- Keeps a folding drone arm on its hinge post, and closes the hinge from above.
- Heights count along the hinge axis from the arm's lower face.
- Post: top at 8.1 mm, 7.8 mm across. A hexagon socket, 3.5 across flats, goes down to a web at 3.2 mm, which has a 1.9 mm hole.
- Screw: 1.7 x 6 mm, thread forming, its head against the web's far side at 2.2 mm.
- Arm: barrel top at 8.7 mm, 16.1 mm across, turning up to 125° under the cap. Its sleeve turns on the post, with a bore 8 mm across at the top. A slot in that top reaches 7.7 mm from the axis at its corners and must be hidden.
- Load: 10 N lifting the arm, 61.5 mm from the axis. The barrel then tips on its far edge, 8 mm behind the axis.
- 400,000 a year, fitted by hand.

An arm that rubs under its cap will try to unscrew it. The cap therefore has a hexagon stem, 3.3 mm across flats, which locks in the post's socket while the screw only pulls.

The stem reaches down to the web. Its 1.35 mm pilot takes 5 mm of the screw, with 0.9 mm of plastic beside it at the flats. The pilot stops under the disc, so the outside stays plain.

A pad 7 mm across and 0.8 mm thick sits on the post at 8.1 mm. It sets the disc's underside at 8.9 mm, 0.2 mm clear of the barrel, so tightening the screw can't clamp the arm. The disc is 15.6 mm across: its 7.8 mm radius hides the slot, yet stays inside the barrel's edge.

One side of the ABS disc may take 10 x 69.5 / 15.8 = 44 N as the arm tips. That bends it at the pad's edge, 4.3 mm further in, where the disc is 13.9 mm wide. At 1.1 mm thick the stress would be 44 x 4.3 x 6 / (13.9 x 1.1²) = 67 MPa, and ABS yields near 40 MPa, so the disc is 2 mm thick, which brings the stress down to 20 MPa. This disc must still be tested.

The part in OpenSCAD (millimetres):

```openscad
/* Pivot cap. Here z counts from the disc's underside, 8.9 mm above the arm's lower face. */

$fn = 96;
eps = 0.01;

FINE = 0.6;  // draft of posts, ribs and cored holes
LEAD_IN = 0.3;
PLAY = 0.2;  // across a moulded pin in its hole
BODY_PILOT = 1.35;
BARREL_H = 8.7;
EDGE = 0.5;
CAP_D = 15.6;
CAP_T = 2;  // a tipping arm lifts one side of the disc with 44 N
CAP_Z = BARREL_H + PLAY;
// the pivot cap is so much thicker where it sits on its post; the arm's sleeve clears this pad and bears on the post alone
CAP_PAD = 0.8;
CAP_PAD_D = 7;
POST_WEB = [2.2, 3.2];
CAP_HEX = 3.5;

stem = POST_WEB[1] - CAP_Z;

function slope(angle) = tan(angle);

// Half the stem's width across flats at height z; it is largest at the pad
function stem_flat(z) = (CAP_HEX - PLAY) / 2 + (z + CAP_PAD) * slope(FINE);

// Hexagonal frustum between two heights, sized from its axis to its flats
module hexagon(start, end, flat1, flat2) {
    translate([0, 0, start])
        rotate([0, 0, 30])
            cylinder(h = end - start, r1 = flat1 / cos(30), r2 = flat2 / cos(30), $fn = 6);
}

// Disc with a rounded upper edge, and the drafted pad under it
module cap_disc() {
    rotate_extrude()
        polygon(concat(
            [
                [0, -CAP_PAD],
                [CAP_PAD_D / 2 - CAP_PAD * slope(FINE), -CAP_PAD],
                [CAP_PAD_D / 2, 0],
                [CAP_D / 2, 0]
            ],
            [for (a = [0:5:90])
                [CAP_D / 2 - EDGE + EDGE * cos(a), CAP_T - EDGE + EDGE * sin(a)]],
            [[0, CAP_T]]
        ));
}

module hexagon_stem() {
    tip = stem + LEAD_IN;
    root = -CAP_PAD / 2;  // inside the pad
    hull() {
        hexagon(stem, tip, stem_flat(stem) - LEAD_IN, stem_flat(tip));
        hexagon(tip, root, stem_flat(tip), stem_flat(root));
    }
}

module pilot_hole() {
    translate([0, 0, stem - eps])
        cylinder(
            h = -stem + eps,
            r1 = BODY_PILOT / 2 + eps * slope(FINE),
            r2 = BODY_PILOT / 2 + stem * slope(FINE)
        );
}

// Pad, hexagon stem and pilot hole
difference() {
    union() {
        cap_disc();
        hexagon_stem();
    }
    pilot_hole();
}
```
